Turning either of two knobs must raise or lower a microscope tube by 12 to 20 mm a turn, through this shaft and a steel rack 8 mm wide, of module 0.5 and 20° pressure angle. The shaft's axis lies 3.15 mm from the rack's reference line.

Measured each way from the rack's middle, two bushes with 5 mm bores reach from 4.5 to 25 mm, the knobs' 5 mm bores from 25.85 to 33 mm, and M4 nuts from 33 to 37 mm. An M3 set screw in each knob, 28.8 mm out, must transmit the torque. The shaft is slid in endways through an 8 mm hole before the bushes. Pupils force a knob with 1 N m against end stops. We need 20,000 a year.

Twelve teeth of module 0.5 give a 6 mm pitch circle and 18.8 mm a turn. So few teeth would be undercut, so the profile is shifted by 0.3 module; (17 - 12)/17 = 0.29 is the least that avoids it, and the shift fits the 3.15 mm centre distance. The tips are 7.3 mm across and pass through the 8 mm hole.

At 1 N m the teeth carry 333 N, with a contact pressure of about 1,240 MPa. That calls for 42CrMo4, and is still to be tested. Torsion in the round journals is mild: 16 x 1,000 / (π x 4.96³) = 42 MPa.

Shaft and teeth are one piece, turned and then hobbed. The 4.96 mm journals lie just below the 5.05 mm tooth root, so the hob runs out freely. A flat at each end, 2 mm from the axis, gives the set screw a face to drive. The ends step down to M4 for the nuts, and 3 µm of nickel protects the steel without filling the fits.

The part in CadQuery (millimetres):

```python
"""Pinion shaft."""

from math import acos, cos, pi, radians, sin, sqrt, tan
import cadquery as cq

MODULE, TEETH, SHIFT, BACKLASH, PRESSURE, PINION_W = 0.5, 12, 0.3, 0.04, radians(20), 8
PITCH, PITCH_R = pi * MODULE, MODULE * TEETH / 2
TIP_R, ROOT_R = PITCH_R + MODULE * (1 + SHIFT), PITCH_R - MODULE * (1.25 - SHIFT)
SHAFT_D, SHAFT_PLAY, SHAFT_STEP, SHAFT_END, SHAFT_THREAD = 5, 0.04, 31.5, 38, 4
SHAFT_FLAT, SHAFT_FLAT_W = 2, 4  # for the knobs' set screws
KNOB_SET = 28.8


def flank_point(r, side):
    """A point of the involute at radius r, on one side of the tooth that points along +x."""
    base = PITCH_R * cos(PRESSURE)
    roll = acos(base / max(r, base))
    half = (PITCH / 2 + 2 * SHIFT * MODULE * tan(PRESSURE) - BACKLASH) / (2 * PITCH_R) + tan(PRESSURE) - PRESSURE - tan(roll) + roll
    return r * cos(half), side * r * sin(half)


journal, end = (SHAFT_D - SHAFT_PLAY) / 2, SHAFT_THREAD / 2
dome = (end**2 + 1) / 2  # radius of the domed end, 1 mm high
flat = cq.Workplane().box(2, SHAFT_D, SHAFT_FLAT_W).translate((-SHAFT_FLAT - 1, 0, KNOB_SET))
pinion = (
    cq.Workplane("XZ")
    .polyline([(0, 0), (journal, 0), (journal, SHAFT_STEP - 0.5), (end, SHAFT_STEP), (end, SHAFT_END - 1)])
    .threePointArc((end / 2, SHAFT_END - dome + sqrt(dome**2 - (end / 2) ** 2)), (0, SHAFT_END))
    .close()
    .revolve(360, (0, 0, 0), (0, 1, 0))
    .cut(flat)
    .mirror("XY", union=True)
)

base, middle = PITCH_R * cos(PRESSURE), PITCH_R + SHIFT * MODULE
tooth = (
    cq.Workplane()
    .lineTo(*flank_point(base, -1))
    .threePointArc(flank_point(middle, -1), flank_point(TIP_R, -1))
    .threePointArc((TIP_R, 0), flank_point(TIP_R, 1))
    .threePointArc(flank_point(middle, 1), flank_point(base, 1))
    .close()
    .extrude(PINION_W / 2, both=True)
)
pinion = pinion.union(cq.Workplane().circle(ROOT_R).extrude(PINION_W / 2, both=True))
for i in range(TEETH):
    pinion = pinion.union(tooth.rotate((0, 0, 0), (0, 0, 1), i * 360 / TEETH))

result = pinion
```
